The lid covers two tank openings on top of a floor robot and carries its touchscreen. Take the shell's flat top as height 0, and measure ahead from the hinge axis, which lies at height 19. Two torque hinges at ±110 hold 2 N·m each. The flat undersides of their leaves lie at height 11, with M5 threads 27 ahead, 13 either side of each hinge's middle. Under the lid at each hinge a stainless steel plate, 88 × 72 and 2 thick, is bonded on to spread the torque, and the hinge's screws pass up through it. The screen shows 184 × 116, weighs 0.42 kg and sits 269 ahead, tilted 13° towards the user behind; its 216 × 152 flange lies on the lid, and its 188 × 124 body reaches 14 below the flange. Magnetic catches meet the shell at ±110, about 380 ahead. A 56 × 20 speaker faces forward in the middle. One tank's rubber collar stands 4 high and reaches 3 behind the axis within ±38, and curves forward beyond that; the screen's lead leaves 76 to the left. The lid opens 88° and must stay where it is left. It may reach 440 ahead and 75 high. Yearly number: 1,000.

The hinges hold 4 N·m together, and the screen alone takes 0.42 × 9.81 × 0.269 = 1.1 N·m. That leaves 2.9 N·m for the rest, so I keep the lid a thin shell: PC-ABS, 3 mm thick. I estimate 2.4 N·m for the whole lid, to be checked on the first part.

The rear is flat at height 11 and passes under the hinge leaves. From there the top rises at 13° to a peak 65 mm high near the front. That slope carries the screen, and gives the depth for its body and for the speaker behind a short nose.

The rear rim would strike the rubber collar, so it is cut away 7 mm high over ±92 mm. The same cut lets the screen's lead out.

The mould opens up and down. One slide forms both of the speaker's slots, and the holes for screen and catches are drilled afterwards.

The part in CadQuery (millimetres):

```python
"""Lid. The origin is on the floor under the robot's drive axle, with -y ahead and z up: the shell's flat top is z = 727, and the hinge axis is y = 29, z = 746."""

import math
import cadquery as cq

THIN = 3  # the lid's wall
TOP_Z = 727
LID = [(TOP_Z, [(140, -365, 10), (140, 27, 10)]), (800, [(138, -348, 10), (138, 25, 10)])]
LID_FLAT, LID_PEAK, LID_SLOPE = 738, (-349, 792), 13
NOSE = [(TOP_Z, [(57, -401, 8), (104, -357, 8), (104, -300, 8)]), (800, [(55, -372, 8), (91, -342, 8), (91, -300, 8)])]
NOSE_CHIN = [(-402, 736), (-366, TOP_Z)]
SCREEN = (190, 130, -240)  # the nominal width and length of the touchscreen's opening, which is cut a little larger, and its middle in y
LID_HINGE = (110, 29, 746)
HINGE_PLATE_T = 2
CLEARANCE = {3: 3.4, 4: 4.5, 5: 5.5, 6: 6.6, 8: 9}


def rounded(work, corners):
    """A closed wire through corners (u, v, radius) on the workplane."""
    points, ends = [cq.Vector(c[0], c[1]) for c in corners], []
    for k, here in enumerate(points):
        back, on = (points[k - 1] - here).normalized(), (points[(k + 1) % len(points)] - here).normalized()
        r, half = corners[k][2] if len(corners[k]) > 2 else 0, math.acos(max(back.dot(on), -1)) / 2
        middle = here + (back + on).normalized() * (r / math.sin(half) - r) if r else here
        ends.append((here + back * (r / math.tan(half)), middle, here + on * (r / math.tan(half))))
    last = ends[0][0]
    work = work.moveTo(last.x, last.y)
    for start, middle, end in ends:
        if (start - last).Length > 1e-6:
            work = work.lineTo(start.x, start.y)
        if (end - start).Length > 1e-6:
            work = work.threePointArc((middle.x, middle.y), (end.x, end.y))
        last = end
    return work.close()


def inset_by(corners, inset):
    """The corners of an anticlockwise outline, moved inward."""
    points, out = [cq.Vector(c[0], c[1]) for c in corners], []
    for k, here in enumerate(points):
        a, b = (here - points[k - 1]).normalized(), (points[(k + 1) % len(points)] - here).normalized()
        shift = cq.Vector(-a.y - b.y, a.x + b.x) * (inset / (1 + a.dot(b)))
        r = corners[k][2] if len(corners[k]) > 2 else 0
        out.append((here.x + shift.x, here.y + shift.y, max(r - math.copysign(1, a.cross(b).z) * inset, 1) if r else 0))
    return out


def both_sides(half):
    return [*half, *[(-c[0], *c[1:]) for c in reversed(half)]]


def centred(width, height, r=0, u=0, v=0):
    u0, v0, u1, v1 = u - width / 2, v - height / 2, u + width / 2, v + height / 2
    return [(u0, v0, r), (u1, v0, r), (u1, v1, r), (u0, v1, r)]


def stadium(width, height, u=0, v=0):
    return centred(width, height, min(width, height) / 2, u, v)


def plan_at(levels, z):
    """The half outline at height z, between or beyond the given plans."""
    (z0, low), (z1, high) = levels
    return [tuple(a + (b - a) * (z - z0) / (z1 - z0) for a, b in zip(p, q)) for p, q in zip(low, high)]


def hull(levels, inset, low):
    """A faceted body through the plans, from low to the last plan, inset all round."""
    wires = [
        rounded(cq.Workplane("XY", origin=(0, 0, z)), inset_by(both_sides(plan_at(levels, z)), inset)).val()
        for z in (low, levels[-1][0])
    ]
    return cq.Workplane(obj=cq.Solid.makeLoft(wires, True))


def tapered(plane, corners, start, end, draft=1):
    """An anticlockwise outline at start, which narrows by the draft angle on its way to end."""
    narrow = inset_by(corners, abs(end - start) * math.tan(math.radians(draft)))
    wires = [
        rounded(cq.Workplane(plane).workplane(offset=start), corners).val(),
        rounded(cq.Workplane(plane).workplane(offset=end), narrow).val(),
    ]
    return cq.Workplane(obj=cq.Solid.makeLoft(wires, True))


def holes(plane, points, d, start, end):
    """Cylinders from start to end along the plane's normal."""
    return cq.Workplane(plane).workplane(offset=start).pushPoints(points).circle(d / 2).extrude(end - start)


LID_SCREWS = [(side * (LID_HINGE[0] + dx), 2) for dx in (-13, 13) for side in (-1, 1)]
LID_SCREW_Z = LID_FLAT - THIN - HINGE_PLATE_T
SLOPE = math.radians(LID_SLOPE)
SCREEN_AT = cq.Plane(
    origin=(0, SCREEN[2], LID_PEAK[1] - (SCREEN[2] - LID_PEAK[0]) * math.tan(SLOPE)),
    xDir=(1, 0, 0),
    normal=(0, math.sin(SLOPE), math.cos(SLOPE)),
)
SCREEN_HOLES = [(sx * (SCREEN[0] / 2 + 7), sy * (SCREEN[1] / 2 - 10)) for sx in (-1, 1) for sy in (-1, 1)]
LID_LEAN = math.atan2(LID[1][1][0][1] - LID[0][1][0][1], LID[1][0] - LID[0][0])
CATCH_AT = cq.Plane(
    origin=(0, plan_at(LID, 743)[0][1], 743),
    xDir=(1, 0, 0),
    normal=(0, -math.cos(LID_LEAN), math.sin(LID_LEAN)),
)
CATCH_SCREWS = [(-110, 0), (110, 0)]
SPEAKER_AT = (0, plan_at(NOSE, 765)[0][1], 765)
SPEAKER_PORT, SPEAKER_PORT_X = (16, 5), 16


def lid_body(inset=0):
    foot = TOP_Z - (2 if inset else 0)
    knee = LID_PEAK[0] + (LID_PEAK[1] - LID_FLAT) / math.tan(SLOPE)
    crest = [(60, 700), (60, LID_FLAT), (knee, LID_FLAT, 60), (*LID_PEAK, 14), (LID_PEAK[0] - 70, LID_PEAK[1] - 22), (LID_PEAK[0] - 70, 700)]
    profile = rounded(cq.Workplane("YZ", origin=(-150, 0, 0)), inset_by(crest, inset)).extrude(300)
    return hull(LID, inset, foot).union(hull(NOSE, inset, foot)).intersect(profile)


def lid_chin():
    return (
        cq.Workplane("YZ", origin=(-150, 0, 0))
        .polyline([(NOSE_CHIN[0][0] - 8, NOSE_CHIN[0][1] + 2), (NOSE_CHIN[0][0] - 8, TOP_Z), NOSE_CHIN[1]])
        .close()
        .extrude(300)
    )


def lid_relief():
    """The rear rim is cut away for the touchscreen's lead, and where it would sweep the waste tank's collar"""
    y, height, half = LID[0][1][1][1], 7, 92
    notch = [(-half, TOP_Z - 2), (half, TOP_Z - 2), (half - 0.5, TOP_Z + height, 3), (-half + 0.5, TOP_Z + height, 3)]
    return rounded(cq.Workplane("XZ", origin=(0, y + 5, 0)), notch).extrude(10)


def screen_opening():
    return tapered("XY", centred(SCREEN[0] + 3, SCREEN[1] * math.cos(SLOPE) + 6, 6, 0, SCREEN[2]), 795, 740)


def speaker_ports():
    _, y, z = SPEAKER_AT
    return [tapered("XZ", stadium(*SPEAKER_PORT, side * SPEAKER_PORT_X, z), -y - 6, 460, -0.6) for side in (-1, 1)]


def lid_moulding():
    lid = lid_body().cut(lid_body(THIN))
    for tool in [lid_chin(), screen_opening(), *speaker_ports(), lid_relief()]:
        lid = lid.cut(tool)
    return lid.cut(holes("XY", LID_SCREWS, CLEARANCE[5], LID_SCREW_Z - 1, LID_SCREW_Z + 7))


result = (
    lid_moulding()
    .cut(holes(SCREEN_AT, SCREEN_HOLES, CLEARANCE[3], -THIN - 1, -THIN + 4))
    .cut(holes(CATCH_AT, CATCH_SCREWS, CLEARANCE[3], -4, 1))
)
```
